The last reducer of a robot arm sits on the front of the wrist and has to be held there and covered. z runs from the wrist's front face towards the tool, in mm.
- The front face is 58 × 68, with rounded corners. It has four M3 threads on a 49 circle, first at 45°.
- On it lie a bearing carrier, 3 thick, and the reducer's case. Both are 55 across, and the case ends at z = 18.5. The M3 screws pass through both.
- The reducer's output, 36 across, turns in the middle. The tool flange, 44 across, turns from z = 23.5.
- For setting the zero, a 3 mm pin in a notch in the tool flange's rim must reach a hole in the case on a 46 circle, at 202.5°. Angles start along the 58 mm width and run anticlockwise, seen from the tool.
- Torque on the case is 12 N m at peak.
- It takes knocks and light splashes, and shows.
- Make 800 a year.

The clamping must go through the reducer, not past it. So a 1.5 mm lip bears on the case, from z = 18.5 to 20, and the ring's foot ends 0.3 mm above the wrist's face. If the foot touched first, the case could stay loose.

Friction at each screw has to hold 12 / (4 × 0.0245) = 122 N, which four M3 screws do easily.

The shell is 61 mm outside and 55.2 mm inside, a 2.9 mm wall with 0.1 mm of play round the case. Its lip opens to 37 mm for the output, and its face stays 3.5 mm clear of the tool flange. The M3 cap heads stand 3 mm high in that gap and leave 0.5 mm, so they take no washers. A foot of 62 × 68 mm, up to z = 6, covers the wrist's front face. A 3.2 mm hole in the lip lets the zero pin through.

I turn it from 85 mm bar of 6061, mill the foot to its outline, drill it and paint its outside only, with the seats of the four screw heads masked: paint in the bore would take up the 0.1 mm of play, and under the heads it would creep and slacken the screws.

The part in CadQuery (millimetres):

```python
"""Nose ring. Here z = 0 is the wrist's centre, 33 mm behind its front face."""

import math
import cadquery as cq

LEAD = 0.5  # lead-in chamfer on bores and spigots
CLEARANCE = {3: 3.4, 4: 4.5, 5: 5.5, 6: 6.6, 8: 9}
NOTCH_D = 3.2
SIZE_14 = {"flange": (55, 15.5), "circle": 49, "screw": 3, "pin": (46, 202.5), "output": 36}
WRIST_FRONT = 33
WRIST_H = 34
CARTRIDGE_T = 3
NOSE_D, NOSE_FOOT, NOSE_WALL = 61, (62, 6, 10), 1.5  # foot: wide, high, corner


def polar(radius, degrees):
    return radius * math.cos(math.radians(degrees)), radius * math.sin(math.radians(degrees))


NOSE_FACE = WRIST_FRONT + CARTRIDGE_T + SIZE_14["flange"][1] + NOSE_WALL
NOSE_BACK, NOSE_STEP = WRIST_FRONT + 0.3, WRIST_FRONT + NOSE_FOOT[1]

foot = (
    cq.Workplane("XY", origin=(0, 0, NOSE_BACK))
    .rect(NOSE_FOOT[0], 2 * WRIST_H)
    .extrude(NOSE_STEP - NOSE_BACK)
    .edges("|Z")
    .fillet(NOSE_FOOT[2])
)
barrel = (
    cq.Workplane("XY", origin=(0, 0, NOSE_BACK))
    .circle(NOSE_D / 2)
    .extrude(NOSE_FACE - NOSE_BACK)
    .faces(">Z")
    .edges()
    .chamfer(1)
)
flange_bore = (
    cq.Workplane("XY", origin=(0, 0, NOSE_BACK))
    .circle(SIZE_14["flange"][0] / 2 + 0.1)
    .extrude(NOSE_FACE - NOSE_WALL - NOSE_BACK)
)

nose = (
    foot.union(barrel)
    .cut(flange_bore)
    .faces("<Z")
    .edges(cq.selectors.RadiusNthSelector(-1))
    .chamfer(LEAD)
)

nose = (
    nose.faces(">Z")
    .workplane(origin=(0, 0, NOSE_FACE))
    .hole(SIZE_14["output"] + 1)
    .polarArray(SIZE_14["circle"] / 2, 45, 360, 4)
    .hole(CLEARANCE[SIZE_14["screw"]])
    # at zero a pin in the flange's notch passes through it into the reducer's case
    .pushPoints([polar(SIZE_14["pin"][0] / 2, SIZE_14["pin"][1])])
    .hole(NOTCH_D)
)

result = nose
```
